The lid over the battery bay of a small flying wing has to continue the fuselage's skin. Datum: x aft from a point 12 mm ahead of the fuselage's nose, z up, mm.

The opening runs from x 44 to 170, and everything above z = 60 belongs to the lid. The skin is a smooth loft through these sections (x: half width, top, centre height, superellipse exponent): 34: 31, 63, 28, 2.1; 62: 45, 81, 32, 2.2; 100: 55, 88, 33, 2.3; 140: 60, 85, 33, 2.4; 180: 60, 77, 33, 2.4.

The fuselage has M3 threads at x 49 and 165, y 0, with their faces at z = 60. Battery leads loop up to z = 67 between x 106 and 143, y -35 to 0.

The wing is carried hanging under a drone, whose rack steadies it with foam pads on its back. Two of them press on the lid, at x 128, y 38 and -38. Each is 16 mm long, 12 mm wide and 3 mm thick, and is squeezed by 1 mm. At about 0.05 MPa that is about 10 N a pad.

Suction at 20 m/s lifts the lid with about 5 N. It is opened for every charge. Mass matters. Fifty a year.

With 5 N of suction, 10 N under each pad and a doubly curved skin, a thin printed PA12 shell is enough, and 50 a year would never repay a mould.

The outside is the fuselage's own surface, cut off at z = 60. Each end stops 0.3 mm short of the opening, so the lid drops in without rubbing. The shell is 1.4 mm thick and hollow, which leaves the battery leads their loop. End walls of 1.3 mm close the shell fore and aft and stiffen its open ends.

The pads press 16 mm inboard of the lid's long edges. Even a strip of skin no wider than the pad's 16 mm length, left to carry 10 N alone, would bend with 10 x 16 = 160 N mm and see 6 x 160 / (16 x 1.4²) = 31 MPa. Printed PA12 bears about 45 MPa, and the skin around the strip shares the load.

Two screws hold it, one near each end, so a charge costs little time. Each passes a 9 mm boss that runs from the skin down to the thread's face. The screw head sits in a 6.2 mm bore on a 3 mm floor, below the skin and out of the air. An M3 x 8 screw then has 5 mm in the thread.

The part in CadQuery (millimetres):

```python
"""Hatch."""

import math
import cadquery as cq

CLEAR = {2: 2.4, 3: 3.4, 4: 4.5, 5: 5.5, 6: 6.6}  # ISO 273 medium
FUSELAGE = [(12, -31, 31, 4, 63, 2.1, 28), (62, -45, 45, 1, 81, 2.2, 32), (100, -55, 55, 0, 88, 2.3, 33), (140, -60, 60, 0, 85, 2.4, 33),
            (180, -60, 60, 0, 77, 2.4, 33), (250, -52, 52, 2, 70, 2.4, 33), (295, -35, 35, 8, 68, 2.2, 34), (340, -14, 14, 16, 64, 2, 35)]
FUSELAGE_ENDS = dict(start=(22, "dome"), end=(12, "dome"))
FUSELAGE_WALL = 1.4
HATCH_X, HATCH_Z, HATCH_SCREWS = (44, 170), 60, (49, 165)


def cross_section(x, y0, y1, z0, z1, n, mid):
    """The outline across x: y0 to y1 wide at height mid, z0 to z1 high; n = 2 is an ellipse, more is fuller."""
    y, half, edges = (y0 + y1) / 2, (y1 - y0) / 2, []
    for high in (z1 - mid, z0 - mid):
        turns = [k * math.pi / 400 for k in range(401)]
        rise = [abs(math.sin(t)) ** (2 / n) if 0 < k < 400 else 0 for k, t in enumerate(turns)]
        fine = [cq.Vector(x, y + half * math.copysign(abs(math.cos(t)) ** (2 / n), math.cos(t)), mid + high * r) for t, r in zip(turns, rise)]
        run = [0]
        for a, b in zip(fine, fine[1:]):
            run.append(run[-1] + (b - a).Length)
        points = [fine[0]]
        for k in range(1, 12):
            s = run[-1] * k / 12
            i = sum(r <= s for r in run) - 1
            points.append(fine[i] + (fine[i + 1] - fine[i]) * ((s - run[i]) / (run[i + 1] - run[i])))
        points.append(fine[-1])
        ways = [cq.Vector(0, 0, way * high).normalized() * (run[-1] / 12) for way in (1, -1)]
        edges.append(cq.Edge.makeSpline(points, tangents=ways, parameters=list(range(13)), scale=False))
    return cq.Wire.assembleEdges(edges)


def dome(row, depth):
    x, y0, y1, z0, z1, n, mid = row
    return [(x + depth * (1 - math.sqrt(1 - f * f)), y0 * f, y1 * f, mid + (z0 - mid) * f, mid + (z1 - mid) * f, n, mid)
            for f in (0.12, 0.2, 0.3, 0.4, 0.5, 0.6, 0.7, 0.8, 0.87, 0.93, 0.97, 1)]


def even(rows, count):
    """Rows at even steps, on curves that pass through the given ones and never overshoot them."""
    steps = [math.hypot(b[0] - a[0], max(abs(v - u) for u, v in zip(a[1:5], b[1:5]))) for a, b in zip(rows, rows[1:])]
    rates = [[(v - u) / h for u, v in zip(a, b)] for a, b, h in zip(rows, rows[1:], steps)]
    slopes = [rates[0], *([2 * p * q / (p + q) if p * q > 0 else 0 for p, q in zip(a, b)] for a, b in zip(rates, rates[1:])), rates[-1]]
    out = []
    for i in range(count):
        s, k = i * sum(steps) / (count - 1), 0
        while k < len(steps) - 1 and s > steps[k]:
            s, k = s - steps[k], k + 1
        t, h = s / steps[k], steps[k]
        out.append([(1 + 2 * t) * (1 - t) ** 2 * a + t * (1 - t) ** 2 * h * p + t * t * (3 - 2 * t) * b + t * t * (t - 1) * h * q
                    for a, b, p, q in zip(rows[k], rows[k + 1], slopes[k], slopes[k + 1])])
    return out


def fuselage_body(wall=0.0):
    rows, last = FUSELAGE, len(FUSELAGE) - 1
    slope = lambda k, i: (rows[min(k + 1, last)][i] - rows[max(k - 1, 0)][i]) / (rows[min(k + 1, last)][0] - rows[max(k - 1, 0)][0])
    inner = [(r[0] + wall * ((k == 0) - (k == last)), *(r[i] + wall * math.hypot(1, slope(k, i)) * (1 if i % 2 else -1) for i in range(1, 5)), *r[5:]) for k, r in enumerate(rows)]
    inner = dome(inner[0], FUSELAGE_ENDS["start"][0] - wall) + inner[1:-1] + dome(inner[-1], wall - FUSELAGE_ENDS["end"][0])[::-1]
    return cq.Workplane(obj=cq.Solid.makeLoft([cross_section(*r) for r in even(inner, 36)]))


def hatch_room(play=0.0):
    return cq.Workplane("XY", origin=(HATCH_X[0] + play, -100, HATCH_Z)).box(HATCH_X[1] - HATCH_X[0] - 2 * play, 200, 60, centered=False)


def at(xs, z):
    """A workplane at height z with a point on the centreline at each x."""
    return cq.Workplane("XY", origin=(0, 0, z)).pushPoints([(x, 0) for x in xs])


room = (
    fuselage_body(FUSELAGE_WALL)
    .cut(at(HATCH_SCREWS, HATCH_Z - 1).circle(9 / 2).extrude(95 - (HATCH_Z - 1)))
    .cut(at(HATCH_X, HATCH_Z - 1).rect(2 * 1.6, 130).extrude(95 - (HATCH_Z - 1)))
)

result = (
    fuselage_body()
    .intersect(hatch_room(0.3))
    .cut(room)
    .cut(at(HATCH_SCREWS, HATCH_Z).circle(CLEAR[3] / 2).extrude(95 - HATCH_Z))
    .cut(at(HATCH_SCREWS, HATCH_Z + 3).circle(6.2 / 2).extrude(95 - (HATCH_Z + 3)))
)
```
